- Last gear in the drive that swings a robot's leg sideways, through 145°.
- Datum: the rear face of the leg's stem, which the gear lies on.
- Pinion: 17 teeth, module 0.8, shifted +0.4, on an axis 36 mm away; its teeth run from 2 to 17 mm off the face. The pair needs a ratio of about 4.3.
- Shaft: 15 mm, with a head 18.5 mm across and 2.5 mm thick, seated 15.5 mm off the face.
- Two 6 mm dowels stand in the stem, side by side: 20 mm below the axis and 6.5 mm to either side, so 21 mm from it.
- Bearing 25 x 42 x 9 mm, from 15.5 to 24.5 mm off the face; it carries this end of the leg.
- A guard's 54 mm opening surrounds the gear next to the stem.
- Torque: 40 N m rated, 56 N m peak. Greased; six a year.

With 73 teeth the ratio is 4.29 and the centres come out at 0.8 x (17 + 73) / 2 = 36 mm. The teeth are shifted by -0.4 to match the pinion, and are 11.5 mm wide. They carry 56 / 0.0292 = 1.9 kN at peak, so the gear is 16MnCr5, turned and hobbed, with a case-hardened rim.

Torque leaves through the dowels, 1.3 kN each. They bear on a 3.5 mm web at about 75 MPa, so the rest of the disc can be recessed between hub and rim. About 2.4 mm of rim stays under the teeth.

The hub doubles as the bearing's journal, ground to 25.015 mm in line with the bore. It is hollowed to 19 mm so that the shaft's head can sit inside and hold the gear on the stem. A 53 mm boss next to the stem runs inside the guard with 0.5 mm clearance all round.

The part in CadQuery (millimetres):

```python
"""Swing gear. Its axis is z, the stem's rear face lies at z = 25.5, and +y points down the leg."""

from math import acos, cos, pi, radians, sin, tan
import cadquery as cq

LEAD_IN = 0.5
SLIP = 0.02
BEARINGS = {"6905": (25, 42, 9)}  # bore, outside, width
YOKE_Y1 = 40
BOSS = 1
FRAME_Y1 = YOKE_Y1 + BOSS
SPUR_M = 0.8
SPUR_WHEEL = 73
SPUR_SHIFT = 0.4
SPUR_BACKLASH = 0.06
SPUR_Y, SPUR_W, SPUR_WEB, SPUR_FILLET = 28.5, 11.5, 3.5, 1
SPUR_BOSS, SPUR_RIM, SPUR_HUB, SPUR_HOLLOW = 53, 51, 28, 19  # diameters: of the face on the stem, inside the rim, of the bearing's shoulder and inside its journal
SPUR_DOWELS = [(x, -20) for x in (-6.5, 6.5)]  # they carry the torque from the gear into the stem
SWING_D = 15
STEM_Y1 = 25.5


def tip_radius(teeth, shift):
    return SPUR_M * (teeth / 2 + 1 + shift)


def spur_gap(teeth, shift):
    """The gap between two involute teeth of 20 degrees, centred on x."""
    pitch, angle = SPUR_M * teeth / 2, radians(20)
    base, root, tip = pitch * cos(angle), pitch - SPUR_M * (1.25 - shift), tip_radius(teeth, shift) + 0.05
    involute = lambda r: tan(acos(min(base / r, 1))) - acos(min(base / r, 1))
    half = lambda r: (SPUR_M * (pi / 2 - 2 * shift * tan(angle)) + SPUR_BACKLASH) / (2 * pitch) + involute(r) - involute(pitch)
    flank = [(r * cos(half(r)), r * sin(half(r))) for r in (root + (tip - root) * i / 5 for i in range(6))]
    other = [(x, -y) for x, y in reversed(flank)]
    return (
        cq.Workplane("XY")
        .spline(flank)
        .threePointArc((tip, 0), other[0])
        .spline(other[1:], includeCurrent=True)
        .close()
    )


GEAR_R, GEAR_JOURNAL, GEAR_END = tip_radius(SPUR_WHEEL, -SPUR_SHIFT), BEARINGS["6905"][0] + 0.015, FRAME_Y1 + BEARINGS["6905"][2]  # an m5 seat
SWING_GEAR = [
    (SWING_D / 2 + LEAD_IN, STEM_Y1),
    (SPUR_BOSS / 2, STEM_Y1),
    (SPUR_BOSS / 2, SPUR_Y),
    (GEAR_R, SPUR_Y),
    (GEAR_R, SPUR_Y + SPUR_W),
    (SPUR_HUB / 2, SPUR_Y + SPUR_W),
    (SPUR_HUB / 2, FRAME_Y1),
    (GEAR_JOURNAL / 2, FRAME_Y1),
    (GEAR_JOURNAL / 2, GEAR_END - LEAD_IN),
    (GEAR_JOURNAL / 2 - LEAD_IN, GEAR_END),
    (SPUR_HOLLOW / 2, GEAR_END),
    (SPUR_HOLLOW / 2, FRAME_Y1),
    (SWING_D / 2 + LEAD_IN, FRAME_Y1),
    (SWING_D / 2, FRAME_Y1 - LEAD_IN),
    (SWING_D / 2, STEM_Y1 + LEAD_IN),
]

gear = cq.Workplane("XZ").polyline(SWING_GEAR).close().revolve(360, (0, 0, 0), (0, 1, 0))

gap = spur_gap(SPUR_WHEEL, -SPUR_SHIFT).extrude(SPUR_W).val()
gaps = (
    cq.Workplane("XY", origin=(0, 0, SPUR_Y))
    .polarArray(0, 0, 360, SPUR_WHEEL)
    .eachpoint(lambda loc: gap.moved(loc), True)
)
gear = gear.cut(gaps)

# recess between hub and rim
recess = (
    cq.Workplane("XZ")
    .moveTo(SPUR_HUB / 2, STEM_Y1 + SPUR_WEB)
    .rect((SPUR_RIM - SPUR_HUB) / 2, 2 * SPUR_W, centered=False)
    .revolve(360, (0, 0, 0), (0, 1, 0))
    .faces("<Z")
    .edges("%CIRCLE")
    .fillet(SPUR_FILLET)
)
gear = gear.cut(recess)

# seen from the rear, the workplane's y points up the leg
gear = (
    gear.faces("<Z")
    .workplane(origin=(0, 0, STEM_Y1))
    .pushPoints(SPUR_DOWELS)
    .cskHole(6 + SLIP, 6 + SLIP + 2 * LEAD_IN, 90, depth=SPUR_WEB)
)

result = gear
```
